This part ends the backward slide of a floating spindle without a metallic knock. It lies on the flat floor of an aluminium housing; the floor is the datum.

A steel ring, 103.5 outside and 80 inside, rests with its rear face 12 mm ahead of the floor and must be stopped after 10 mm. It arrives whenever the work pushes harder than the air behind it, which gives up to 314 N. A fixed sleeve round it, 105 inside, has a recess in its end, 108 in diameter and 2.2 deep from the floor.

Eight 5 mm piston rods pass through on radius 49.5, equally spaced. Each has two 1.2 mm vent holes in the floor, 4.2 mm to either side of the rod along the circle; these must stay open. The spindle body needs 83 mm clear in the middle. There is grease everywhere. 200 a year.

The stop position fixes the thickness: 12 less 10 leaves 2 mm. In so thin a ring the rubber has to be hard, so I use nitrile of 90 Shore A, which also stands the grease.

The outline is 107.5 outside, so that the sleeve's recess keeps its rim in place without glue, and 86 inside, clear of the tilting body. Eight notches, 15 mm wide, open the outer edge. Each has a flat bottom 48.2 from the axis, which clears the vents by 0.7 mm, and in it a round pocket of 7 mm diameter, centred on the rod, which clears the rod by 1 mm. Broad lands remain between the notches to meet the steel ring.

The pockets are there for the vents. Only the rods keep the rubber from turning, and in plain round notches of 15 mm diameter they would let it creep about 3 mm round, which covers one vent of each pair. The pocket stops the rubber after about 1 mm, and both vents then stay open.

A flat part with this outline needs no mould. It is laser-cut from 2 mm sheet.

The part in FreeCAD (millimetres):

```python
"""Buffer ring."""

import FreeCAD as App
import Part
from FreeCAD import Vector

PISTONS = 8
PISTON_AT = 22.5
BUFFER_T, BUFFER_D, BUFFER_ID = 2, 107.5, 86
BUFFER_NOTCH, NOTCH_R = 15, 48.2  # width of a notch, and distance of its flat bottom from the axis: it clears the two vent holes
ROD_POCKET_D, PISTON_R = 7, 49.5  # a pocket round each piston rod keeps the buffer from turning over the vents

ORIGIN, Z = Vector(0, 0, 0), Vector(0, 0, 1)

# the seam of the outer face lies in a notch
buffer = Part.makeCylinder(BUFFER_D / 2, BUFFER_T).rotated(ORIGIN, Z, PISTON_AT)
buffer = buffer.cut(Part.makeCylinder(BUFFER_ID / 2, BUFFER_T))

notch = Part.makeBox(BUFFER_NOTCH, BUFFER_NOTCH, BUFFER_T, Vector(NOTCH_R, -BUFFER_NOTCH / 2, 0))  # runs out past the edge
pocket = Part.makeCylinder(ROD_POCKET_D / 2, BUFFER_T, Vector(PISTON_R, 0, 0))
cuts = []
for i in range(PISTONS):
    angle = PISTON_AT + i * 360 / PISTONS
    cuts += [notch.rotated(ORIGIN, Z, angle), pocket.rotated(ORIGIN, Z, angle)]

result = buffer.cut(cuts).removeSplitter()
Part.show(result)
```
